Each claw of a sack gripper hangs from a 20 mm shaft on two arms. Design the arm; with two claws that makes 800 a year.

Origin on the shaft axis, x away from the sack, z up, claw shut. The arm carries a cross-bar 8 mm thick and 50 mm high, with its inner face at x = 0 and its top edge at z = -85. The bar holds the tines that lie under the sack. The sack itself begins at x = -50. A rail passes 33 mm above the shaft, and the claw swings by 60°. The shaft's bearings hang from the rails: the hub of each begins 0.5 mm beside an arm, and its foot, which comes down to 19.3 mm above the shaft, reaches 0.2 mm over the arm.

The air cylinder can press the claw shut with 61 N m, shared by the two arms. The claws touch sacks of feed and damp fertiliser, and get scraped clean, so paint would not last.

Bare metal in fertiliser means stainless, so the arm is 304, laser-cut from 9.53 mm plate and tumbled to take the sharpness off the edges.

Its head is 36 mm wide and almost fully rounded about the shaft. It reaches 18.2 mm from the axis, so it turns freely under the bearing's foot. The hole is 20.2 mm, a sliding fit for assembly; arm and shaft are then welded, only on the side away from the bearing, where a bead has room.

Below z = -85 the outer half of the arm is cut away. The cross-bar's top edge butts against that step and its face lies against the arm, so it locates itself for welding along 40 mm of height. What remains is 18 mm wide, and that is the weakest section: half of 61 N m on 9.53 x 18² / 6 = 515 mm³ gives 59 MPa, well below the yield of about 200. The arm reaches only 18 mm toward the sack.

The part in FreeCAD (millimetres):

```python
"""Claw arm, drawn flat: x is the brief's x, y is the brief's z, and the thickness runs up from z = 0."""

import math
import FreeCAD as App
import Part
from FreeCAD import Vector

PLATE_T = 9.53
CLAW_SHAFT = 20
TINE_BAR_Z = -85


def outline(corners):
    """A closed outline through corners (x, y) or (x, y, radius)."""
    points, bends = [Vector(c[0], c[1], 0) for c in corners], []
    for k, (p, c) in enumerate(zip(points, corners)):
        u, v = (points[k - 1] - p).normalize(), (points[(k + 1) % len(points)] - p).normalize()
        r, half = c[2] if len(c) > 2 else 0, u.getAngle(v) / 2
        if r:
            middle = (u + v).normalize()
            bends.append((p + u * (r / math.tan(half)), p + middle * (r / math.sin(half) - r), p + v * (r / math.tan(half))))
        else:
            bends.append((p,))
    edges = []
    for before, bend in zip(bends[-1:] + bends, bends):
        if (bend[0] - before[-1]).Length > 1e-6:
            edges.append(Part.makeLine(before[-1], bend[0]))
        if len(bend) > 1:
            edges.append(Part.Arc(*bend).toShape())
    return Part.Face(Part.Wire(edges))


corners = [(-18, 18, 17.5), (-18, TINE_BAR_Z - 40, 5), (0, TINE_BAR_Z - 40), (0, TINE_BAR_Z), (18, TINE_BAR_Z, 5), (18, 18, 17.5)]

plate = outline(corners).extrude(Vector(0, 0, PLATE_T))
bore = Part.makeCylinder((CLAW_SHAFT + 0.2) / 2, PLATE_T + 2, Vector(0, 0, -1))

result = plate.cut(bore)
Part.show(result)
```
